Customers want to put a small camera or sensor on the nose of our spraying drone and change it between jobs. We don't know the hole patterns in advance. Design the platform that carries it: up to 200 g, at 3 g in a rough landing.

It lies on four hangers on two rails that run forward from the hub. Measure from the hub's front edge, on the centreline. The rails are at 34 mm to each side and end 116 mm forward. The hangers' flat tops are 21 mm wide and 6 mm long, centred 23 and 100 mm forward, and each has two M3 threads 7 mm to either side of its rail. Stay between the hub's edge and the rail ends. Expect dust and spray drift. We need 40 a year, and every gram counts.

Because the instruments are unknown, the platform offers slots instead of one hole pattern. Sixteen slots radiate from the middle and two short ones lie at the sides. All are 3 mm wide, so they pass cable ties or M2.5 screws at many spacings, and they take out weight. A 3.2 mm hole marks the centre. The four slots at 49° end 37 mm from the centre, which leaves 3 mm of wall at the inner screw holes of the rear hangers. At 47 mm the rear two would run through these holes, and the screw heads would bear only on the slots' sides.

The plate is 90 x 100 mm, which covers all eight hanger screws and stops 5 mm short of the hub. The load is small: 200 g at 3 g is 6 N, or 102 N mm midway between the rails. The slots leave about 27 mm of section there, so a 2 mm plate sees about 6 MPa.

Phenolic laminate carries that easily at half the density of aluminium, and doesn't corrode. It is routed in one setting, with 4 mm corners.

The model, in CadQuery:

```python
"""Tray. The origin is the middle of its underside, 55 mm forward of the hub's edge; -Y is forward."""

import math
import cadquery as cq

PLATE_T = 2
M3_CLOSE = 3.2
RAIL_X = 34
HANGER_SCREW = 7
TRAY = (90, 100)
TRAY_HANGERS = (-45, 32)
TRAY_SLOT_W, TRAY_RAYS = 3, ((0, 9, 26), (22.5, 15, 40), (49, 9, 37), (70, 17, 45), (90, 8, 43))  # angle, from, to; those at 49 stop short of the rear hangers' screws
SIDES = (1, -1)


def polar(r, angle):
    return r * math.cos(math.radians(angle)), r * math.sin(math.radians(angle))


def hanger_holes(*ys):
    return [(s * RAIL_X + t * HANGER_SCREW, y) for y in ys for s in SIDES for t in SIDES]


slots = cq.Workplane("XY")
for angle, start, end in TRAY_RAYS:
    for a in sorted({angle, 180 - angle, 180 + angle, (360 - angle) % 360}):
        slots = slots.pushPoints([polar((start + end) / 2, a)]).slot2D(end - start, TRAY_SLOT_W, a)
slots = slots.pushPoints([(36, 0), (-36, 0)]).slot2D(10, TRAY_SLOT_W).extrude(PLATE_T)

tray = (
    cq.Workplane("XY")
    .box(*TRAY, PLATE_T, centered=(True, True, False))
    .edges("|Z")
    .fillet(4)
    .cut(slots)
    .faces(">Z")
    .workplane(origin=(0, 0, 0))
    .pushPoints([(0, 0), *hanger_holes(*TRAY_HANGERS)])
    .hole(M3_CLOSE)
)

result = tray
```
